A robot's wrist turns in a thin crossed-roller bearing, 110 x 126 x 8. This part holds the bearing's outer ring in its aluminium housing. Heights count from that ring's outer face.

- Round the bearing is a recess of 146, whose floor lies 0.2 below the ring's face. It has eight M4 threads on a 135 circle, the first at 0°.
- The bearing's inner ring, up to 118 across, turns.
- A gear of 120 turns on the same axis, from height 3 upward.
- A 20 mm shaft crosses above, parallel to the line through the first thread and 31 off it. Its underside is at height 6.
- Tilting moment: 200 N m at its peak.
- The place is full of grease. Yearly number: 1,000.

The room is tight in every direction, and the sizes follow from it. The bore must pass the turning 120 gear and still overlap the 126 bearing. At 122 it clears the gear by 1 mm a side and grips the ring by 2.

The crossing shaft limits the thickness: 5 leaves 1 mm beneath it. The screw heads stand higher, but the shaft passes between them. The outside is 145, loose in the 146 recess, because the ring only clamps and need not centre anything.

With the floor 0.2 low, the ring meets the bearing first. The screws pull outside the bearing's edge and tip the ring, and from about 1.3 kN each its rim rests on the floor too. An M4 tightened to 3 N m pulls about 3.7 kN, of which some 2.5 kN reach the bearing. At 200 N m the bearing pushes back with about 4 × 200 / (8 × 0.125) = 800 N at the most loaded screw, so its grip holds. The rim is the heel of a lever, 9.5 from the bearing's edge and 4.7 from the screw, which therefore sees about 800 × 9.5 / 4.7 = 1,600 N, still little for an M4.

So narrow an overlap needs steel. C45 is turned from tube and drilled, and left bare, as grease protects it.

CAD program (build123d, mm):

```python
"""J5 clamp ring."""

import math
from build123d import *

LEAD = 0.5
CLEAR = {3: 3.4, 4: 4.5, 5: 5.5, 6: 6.6, 8: 9, 10: 11, 12: 13.5, 16: 18}
HEAD_SEAT = {4: 8, 5: 10, 6: 11, 8: 15, 10: 17, 12: 22, 16: 34}


def polar(r, angle, about=(0, 0)):
    return about[0] + r * math.cos(math.radians(angle)), about[1] + r * math.sin(math.radians(angle))


def circle_of(count, d, first=0, without=()):
    return [polar(d / 2, first + k * 360 / count) for k in range(count) if k not in without]


def at(plane, x=0, y=0, z=0, turn=0):
    """A plane shifted along its own axes and turned about its normal."""
    return Plane(plane.location * Pos(x, y, z) * Rot(0, 0, turn))


TOP = Plane.XY
GEAR_ROOM = 146
BEARING_5 = (110, 126, 8)
CLAMP_5_BOLTS = circle_of(8, 135)
CLAMP_5 = 5
FEATURES = []  # the feature tree: what the machines cut, in the order in which it is modelled


def feature(kind, **sizes):
    FEATURES.append({"kind": kind, **sizes})


def sketch(shape, holes=()):
    """A face from a diameter, or from corners (x, y) and rounded corners (x, y, r). holes: (diameter or corners, spots)."""
    if isinstance(shape, (int, float)):
        rim = Wire.make_circle(shape / 2)
    else:
        if sum(a[0] * b[1] - a[1] * b[0] for a, b in zip(shape, shape[1:] + shape[:1])) < 0:
            shape = shape[::-1]
        points, bends, edges = [Vector(*p[:2]) for p in shape], [], []
        for k, p in enumerate(points):
            u, v = (points[k - 1] - p).normalized(), (points[(k + 1) % len(points)] - p).normalized()
            r, half = sum(shape[k][2:]), math.radians(u.get_angle(v)) / 2
            bends.append([p + u * (r / math.tan(half)), p + (u + v).normalized() * (r / math.sin(half) - r), p + v * (r / math.tan(half))] if r else [p])
        for bend, following in zip(bends, bends[1:] + bends[:1]):
            if len(bend) == 3:
                edges.append(Edge.make_three_point_arc(*bend))
            if (following[0] - bend[-1]).length > 1e-6:
                edges.append(Edge.make_line(bend[-1], following[0]))
        rim = Wire(edges)
    return Face(rim, [Pos(*spot) * sketch(hole).outer_wire() for hole, spots in holes for spot in spots])


def spun(plane, profile):
    """A solid of revolution about the plane's normal; the profile's corners are (r, z) or (r, z, radius)."""
    return plane.location * Solid.revolve(Plane.XZ * sketch(profile), 360, Axis.Z)


def turned(outside, inside=(), start=0, edge=LEAD):
    """Revolves steps (diameter, up to z) from start, outside and in the bore, and chamfers their edges."""
    def run(steps):
        return [p for (d, z), low in zip(steps, [start, *(z for _, z in steps)]) for p in ((d / 2, low), (d / 2, z))]

    points, profile = [Vector(*p) for p in run(outside) + run(inside or [(0, outside[-1][1])])[::-1]], []
    for k, p in enumerate(points):
        u, v = p - points[k - 1], points[(k + 1) % len(points)] - p
        broken = edge and p.X and u.cross(v).Z > 0 and min(u.length, v.length) > 2 * edge
        profile += [p - u.normalized() * edge, p + v.normalized() * edge] if broken else [p]
    profile = [(round(p.X, 4), round(p.Y, 4)) for p in profile]
    revolve(Plane.XZ * sketch(profile), Axis.Z)
    feature("turn", profile=profile)


def cut(*solids):
    add(list(solids), mode=Mode.SUBTRACT, clean=False)


def holes(plane, spots, profile):
    cut(*(spun(at(plane, *spot), profile) for spot in spots))


def drilled(plane, spots, d, depth, kind="drill"):
    holes(plane, spots, [(0, 0), (d / 2, 0), (d / 2, -depth), (0, -depth - 0.18 * d)])
    feature(kind, plane=plane, spots=spots, d=d, depth=depth)


def spotfaced(plane, spots, d, high):
    holes(plane, spots, [(0, 0), (d / 2, 0), (d / 2, high), (0, high)])
    feature("counterbore", plane=at(plane, z=high), spots=spots, d=d, depth=high)


def bolt_holes(plane, spots, m, depth, sunk=0):
    """Clearance holes for screws whose heads bear on the plane, under counterbores sunk deep."""
    if sunk:
        spotfaced(plane, spots, HEAD_SEAT[m], sunk)
    drilled(plane, spots, CLEAR[m], depth + 0.5)


with BuildPart() as clamp_ring:
    turned([(GEAR_ROOM - 1, CLAMP_5)], [(BEARING_5[1] - 4, CLAMP_5)], edge=0.3)
    bolt_holes(at(TOP, z=CLAMP_5), CLAMP_5_BOLTS, 4, CLAMP_5)

result = clamp_ring.part
```
